A drone's fin stands on its stabiliser, and both must come off together for service. This part joins the fin to the tail structure and clamps the stabiliser beneath it.

Datum: x from the centre line, y aft of the wing root's leading edge, z above the belly.

- Stabiliser top: z = 117. Two 8 mm posts come up through it, flush, at x ±15, y 721, with M3 inserts.
- The fuselage ends in a step at y 712. Ahead of it the foam rises to z = 126.
- A tongue 6 mm wide and 14 mm long rises to z = 127 at y 810. It has an M3 insert across it at z 122, open to port.
- Fin root: at z = 128, from y 750 to 905, 17 mm thick, a symmetrical aerofoil in foam, cut off at y 863 for the rudder.
- The fin's 5 mm carbon spar passes down at y 836 into the structure below.
- Three servo leads, 1.6 mm thick, loop up between y 770 and 783, within 4.5 mm of the centre line.

Side load on the fin is 10 N at z = 250. The stabiliser pulls up with 20 N. We build 300 a year.

Ten newtons at z = 250 tip the fin with 1.3 N m. If the two front screws, 30 mm apart, took all of it, one would be pulled with 44 N, or 54 N with its half of the uplift, which is easy for M3. The spar and the tongue share the load, so a printed nylon part is enough. PA12 powder also forms the aerofoil outline and the crossing holes without a tool.

The body is 11 mm high and fills the gap between stabiliser and fin. Its outline is 1 mm thicker than the fin's root and starts 2 mm ahead of it, so the front half of the foam's edge has a full seat for glue.

At the front a 3 mm plate spreads to 46 mm wide and takes the two screws down onto the posts. They tighten against the posts and do not crush the foam.

A slot 6.2 x 14.4 mm drops over the tongue, and a third screw goes in from port with its head sunk in the body. An opening of 10 x 18 mm makes the well for the leads.

The model, in build123d:

```python
"""Fin foot."""

from build123d import *

CUT = Mode.SUBTRACT
SIDES = (1, -1)  # port, starboard
FLAT_FOIL = [(0, 30, 30), (1, 45, 17), (4, 63.5, 7.5), (9, 79.5, 2), (16, 92.5, 0), (25, 99.3, 0), (36, 99, 0), (49, 91, 0), (64, 72.3, 0), (81, 42.7, 0), (100, 0, 0)]
EVEN_FOIL = [(u, h, -h) for (u, _, _), h in zip(FLAT_FOIL, (0, 14.2, 26.9, 37.6, 45.3, 49.5, 49.4, 44.5, 35.1, 20.6, 0))]
BLUNT = 3  # thickness of the trailing edge
SLIDE = 0.1
TAIL_Y = 712
TAIL_TOP = 117
FIN_Z = 128
FIN = [(FIN_Z, 750, 905, 0, 17), (270, 772, 920, 0, 15.5), (330, 786, 926, 0, 14), (360, 803, 928, 0, 12), (380, 832, 930, 0, 8), (387, 880, 930, 0, 5)]
UPRIGHT = Plane(origin=(0, 0, 0), x_dir=(0, 0, 1), z_dir=(-1, 0, 0))
FOOT_SCREW_X, FOOT_SCREW_Y, FOOT_PLATE, CROSS_SCREW = 15, 721, 3, (810, 122)
TONGUE = (6, 14, 126)
TAIL_ROD_D = 5
FIN_ROD_Y = 836
TAIL_WIRE_Y = 782
CLEAR_M3 = 3.4


def block(xs, ys, zs, mode=Mode.ADD, at=Location()):
    """A box between limits; a single number stands for plus and minus that much."""
    (x0, x1), (y0, y1), (z0, z1) = (sorted(r) if isinstance(r, tuple) else (-r, r) for r in (xs, ys, zs))
    add(Solid.make_box(x1 - x0, y1 - y0, z1 - z0, Plane((x0, y0, z0))).moved(at), mode=mode)


def barrel(start, end, d, mode=Mode.ADD, at=Location()):
    """A round boss, or with CUT a hole, from one point to another."""
    way = Vector(end) - Vector(start)
    add(Solid.make_cylinder(d / 2, way.length, Plane(origin=start, z_dir=way)).moved(at), mode=mode)


def prism(plane, corners, limits, mode=Mode.ADD, radius=0):
    """A polygon on that plane, extruded between two distances from it."""
    with BuildSketch(plane.offset(limits[0])) as outline:
        Polygon(*corners, align=None)
        if radius:
            fillet(outline.vertices(), radius)
    extrude(outline.sketch, limits[1] - limits[0], dir=plane.z_dir, mode=mode)


def about(middle, size):
    return middle - size / 2, middle + size / 2


def foil(row, ordinates=FLAT_FOIL):
    """An aerofoil across X with a blunt trailing edge."""
    x, nose, tail, base, thick = row
    lips = (BLUNT, 0) if ordinates is FLAT_FOIL else (BLUNT / 2, -BLUNT / 2)
    faces = [[Vector(x, nose + (tail - nose) * o[0] / 100, base + thick * o[i] / 100 + lip * (o[0] / 100) ** 2) for o in ordinates] for i, lip in zip((1, 2), lips)]
    return Wire([*(Edge.make_spline(f, parameters=list(range(len(f)))) for f in faces), Edge.make_line(faces[0][-1], faces[1][-1])])


_, nose, tail, middle, thick = FIN[0]
y, z = CROSS_SCREW
with BuildPart() as foot:
    extrude(Face(UPRIGHT * foil((TAIL_TOP, nose - 2, tail - 19, middle, thick + 1), EVEN_FOIL)), FIN_Z - TAIL_TOP, dir=(0, 0, 1))
    bar = [(FOOT_SCREW_X + 8, TAIL_Y + 1), (FOOT_SCREW_X + 8, FOOT_SCREW_Y + 7), (7, FOOT_SCREW_Y + 14), (7, nose + 22)]
    prism(Plane.XY, bar + [(-x, v) for x, v in bar[::-1]], (TAIL_TOP, TAIL_TOP + FOOT_PLATE), radius=3)
    for side in SIDES:
        barrel((side * FOOT_SCREW_X, FOOT_SCREW_Y, TAIL_TOP), (side * FOOT_SCREW_X, FOOT_SCREW_Y, FIN_Z), CLEAR_M3, CUT)
    block(TONGUE[0] / 2 + 0.1, about(y, TONGUE[1] + 0.4), (TAIL_TOP, FIN_Z), CUT)
    block(5, (TAIL_WIRE_Y - 12, TAIL_WIRE_Y + 6), (TAIL_TOP, FIN_Z), CUT)
    barrel((0, FIN_ROD_Y, TAIL_TOP), (0, FIN_ROD_Y, FIN_Z), TAIL_ROD_D + SLIDE, CUT)
    barrel((-TONGUE[0] / 2 - 2, y, z), (12, y, z), CLEAR_M3, CUT)
    barrel((TONGUE[0] / 2 + 4, y, z), (12, y, z), 6.6, CUT)

result = foot.part
```
